Each jaw of a small upward-pointing gripper needs a finger; both jaws use the same piece, one turned half round. The jaw's rack moves along x, 10 mm either side of the gripper's axis. Its top, 25 mm long, has M3 threads at x = ±8.5, y = 15.5 from that axis with the rack in mid-travel. A cover lies 0.5 to 2 mm above the rack and has a slot 9 mm wide over it. A rubber pad, 13 wide, 20 high and 0.8 thick, is glued on, facing the axis. The pads must be centred on y = 0, stand wholly above whatever crosses the cover, and just meet when the jaws close. Grip force is 10 N, 12.5 N at peak, on parts up to 0.5 kg. Forty a year.

The screws are 15.5 mm to one side of the line of grip, so the finger is a foot, an arm across and a post, milled from one piece of 6061.

The foot is 8 mm wide for the 9 mm slot and lifts the arm 2.5 mm, which clears the cover by half a millimetre. The arm is 4.5 mm thick and ends at 7 mm. A post that ends at 31 mm then leaves 23 mm for the 20 mm pad, above the arm and below the tip's 1 mm chamfer.

Pads meet when each rack is 10 mm inward, so the post's face is at 10 + 0.8 = 10.8 mm. The post is 16 mm square, wider than the pad.

At peak, 12.5 N some 25 mm up bends the foot. Its weakest section, through a screw's sink, keeps 4.6 x 3.8 mm under the head and sees about 312/11 = 28 MPa, far below yield. A 3.2 mm fillet eases the inner corner. The screw heads are sunk in the arm, and the metal is left bare.

The part in CadQuery (millimetres):

```python
"""Finger."""

import cadquery as cq

CLEARANCE = {2: 2.4, 2.5: 2.9, 3: 3.4, 4: 4.5, 6: 6.6}
COUNTERBORE = {2: 4.2, 2.5: 5, 3: 6, 4: 8, 6: 11}
SINK = {2: 2, 2.5: 2.7, 3: 3.2, 4: 4.4, 6: 3.5}  # M6 for button heads
JAW_Y = 15.5
JAW_TRAVEL = 20
RACK_LENGTH = 25
FINGER_SIZE, FINGER_HIGH, FINGER_FOOT_WIDTH, FINGER_FOOT, FINGER_LIFT, FINGER_TIP, FINGER_SCREWS = 16, 31, 8, 7, 2.5, 1, (-8.5, 8.5)
FINGER_FILLET = 3.2
PAD_THICK = 0.8
FINGER_FACE = JAW_TRAVEL / 2 + PAD_THICK

face, back, half = FINGER_FACE, FINGER_FACE + FINGER_SIZE, FINGER_SIZE / 2
near, far, tail = JAW_Y - FINGER_FOOT_WIDTH / 2, JAW_Y + FINGER_FOOT_WIDTH / 2, RACK_LENGTH / 2

foot = (
    cq.Workplane("XY", origin=(0, JAW_Y, 0))
    .rect(RACK_LENGTH, FINGER_FOOT_WIDTH)
    .extrude(FINGER_LIFT)
)
arm = (
    cq.Workplane("XY", origin=(0, 0, FINGER_LIFT))
    .moveTo(-tail, near)
    .lineTo(face - FINGER_FILLET, near)
    .tangentArcPoint((face, near - FINGER_FILLET), relative=False)
    .lineTo(face, -half)
    .lineTo(back, -half)
    .lineTo(back, far)
    .lineTo(-tail, far)
    .close()
    .extrude(FINGER_FOOT - FINGER_LIFT)
)
upright = (
    cq.Workplane("XY", origin=((face + back) / 2, 0, FINGER_FOOT))
    .rect(FINGER_SIZE, FINGER_SIZE)
    .extrude(FINGER_HIGH - FINGER_FOOT)
)

finger = (
    foot.union(arm)
    .union(upright)
    .faces(">Z")
    .edges()
    .chamfer(FINGER_TIP)
    .copyWorkplane(cq.Workplane("XY", origin=(0, JAW_Y, FINGER_FOOT)))
    .pushPoints([(x, 0) for x in FINGER_SCREWS])
    .cboreHole(CLEARANCE[3], COUNTERBORE[3], SINK[3], FINGER_FOOT)
)

result = finger
```
